At each end of an awning's front bar a sprung steel stem slides in and out, carrying the wheel that runs in the side guide, and this plug closes the bar and guides the stem; 8,000 are needed a year, for outdoor use. From the bar's end face inward, the bar is a tube, 40 mm outside and 37 mm inside, with 4.2 mm holes in its back at 10 and 23 mm and two open cord grooves, 5.6 mm wide, at 22.8 mm to either side of the axis; the stem is 8 mm with a 9.7 mm shoulder outside, its spring (8.8 mm inside, 10.4 mm outside, 24 mm long) ends at 54 mm, and a ballast tube starts at 39 mm. Outside the bar, the wheel's face stands 3.9 mm and the guide 6 mm from the bar's end, and the wheel loads the stem sideways with up to 75 N.

The stem needs a long bearing to slide without tipping, in the little room between bar and wheel. The plug is moulded in UV-stabilised PA6, which needs no grease on a steel stem.

Its flange is 3.5 mm thick, 0.4 mm short of the wheel and 2.5 mm short of the guide. It has the bar's outline, so it shuts both grooves and keeps the cords in. The stem's shoulder seats on it.

Inside, a skirt of 36.6 mm fits the bar and takes two blind rivets through its back. A sleeve in the middle, with a bore of 8.3 mm, guides the stem over 33.5 mm in all and gives the spring its seat at 30 mm. The bore opens inward by 0.7 degrees so that the core draws out; the stem is therefore held closest at the flange, next to the load. The plug ends 9 mm before the ballast.

CAD program (FreeCAD, mm):

```python
"""Bar plug. On the stem's axis, z runs inward from the guide's outer face; the bar's end is at z = 31 and its back toward +x."""

import math

import FreeCAD as App
import Part
from FreeCAD import Vector

RUNNING = 0.3
DRAFT = 1
GROOVE_D = 5.6
PLASTIC_DRAFT = 0.7
PLUG_PLAY = 0.2
TUBE_D, TUBE_T = 40, 1.5
PLUG_D = TUBE_D - 2 * TUBE_T - 2 * PLUG_PLAY
PLUG_WALL = 2.2
BAR_END = 31
BAR_GROOVE_R = (TUBE_D + GROOVE_D) / 2
BAR_RIVETS = (10, 23)  # from the bar's ends, on its back
STEM_D = 8
BAR_PLUG_Z, BAR_PLUG_END, SLEEVE_D = 27.5, 61, 13
RIVET_HOLE = 4.2


def drafted(d, start, end, angle=PLASTIC_DRAFT):
    """A round body at its true size at z = start, drawn up to z = end with its sides leaning in."""
    height = end - start
    end_r = d / 2 - height * math.tan(math.radians(angle))
    return Part.makeCone(d / 2, end_r, height, Vector(0, 0, start))


def bore(d, start, end):
    """A moulded bore, narrowest at its start."""
    return drafted(d, start, end, -PLASTIC_DRAFT)


def bar_outline(z, inset=0):
    """The tube's outline with its two grooves' walls, blended by 4 mm fillets, drawn in by inset at height z."""
    tube_r, groove_r, blend = TUBE_D / 2 - inset, GROOVE_D / 2 + TUBE_T - inset, 4 + inset
    # centre of the blend between the tube and a groove's wall
    cy = ((tube_r + blend) ** 2 - (groove_r + blend) ** 2 + BAR_GROOVE_R**2) / (2 * BAR_GROOVE_R)
    cx = math.sqrt((tube_r + blend) ** 2 - cy**2)
    # where the blend meets the tube and the groove's wall
    tx, ty = (c * tube_r / (tube_r + blend) for c in (cx, cy))
    gx = cx * groove_r / (groove_r + blend)
    gy = BAR_GROOVE_R + (cy - BAR_GROOVE_R) * groove_r / (groove_r + blend)
    # middle of the blend
    dx, dy = (tx + gx) / 2 - cx, (ty + gy) / 2 - cy
    bx = cx + dx * blend / math.hypot(dx, dy)
    by = cy + dy * blend / math.hypot(dx, dy)
    top = BAR_GROOVE_R + groove_r
    # ends and middles of the arcs in turn
    points = [
        Vector(x, y, z)
        for x, y in (
            (tx, -ty),
            (tube_r, 0),
            (tx, ty),
            (bx, by),
            (gx, gy),
            (0, top),
            (-gx, gy),
            (-bx, by),
            (-tx, ty),
            (-tube_r, 0),
            (-tx, -ty),
            (-bx, -by),
            (-gx, -gy),
            (0, -top),
            (gx, -gy),
            (bx, -by),
            (tx, -ty),
        )
    ]
    return Part.Wire([Part.Arc(*points[i : i + 3]).toShape() for i in range(0, 16, 2)])


def bar_plug_moulding():
    inset = (BAR_END - BAR_PLUG_Z) * math.tan(math.radians(DRAFT))
    end = Part.makeLoft(
        [bar_outline(BAR_PLUG_Z, inset), bar_outline(BAR_END)], True, True
    )  # shuts both grooves
    skirt = drafted(PLUG_D, BAR_END, BAR_PLUG_END).cut(
        bore(PLUG_D - 2 * (PLUG_WALL + 0.1), BAR_END, BAR_PLUG_END)
    )
    sleeve = drafted(SLEEVE_D + 0.6, BAR_END, BAR_PLUG_END)  # guides the stem and seats the spring
    return end.fuse(skirt).fuse(sleeve).cut(bore(STEM_D + RUNNING, BAR_PLUG_Z, BAR_PLUG_END))


rivets = [
    Part.makeCylinder(
        RIVET_HOLE / 2, 2 * PLUG_WALL, Vector(PLUG_D / 2, 0, BAR_END + at), Vector(-1, 0, 0)
    )
    for at in BAR_RIVETS
]

result = bar_plug_moulding().cut(rivets).removeSplitter()
Part.show(result)
```
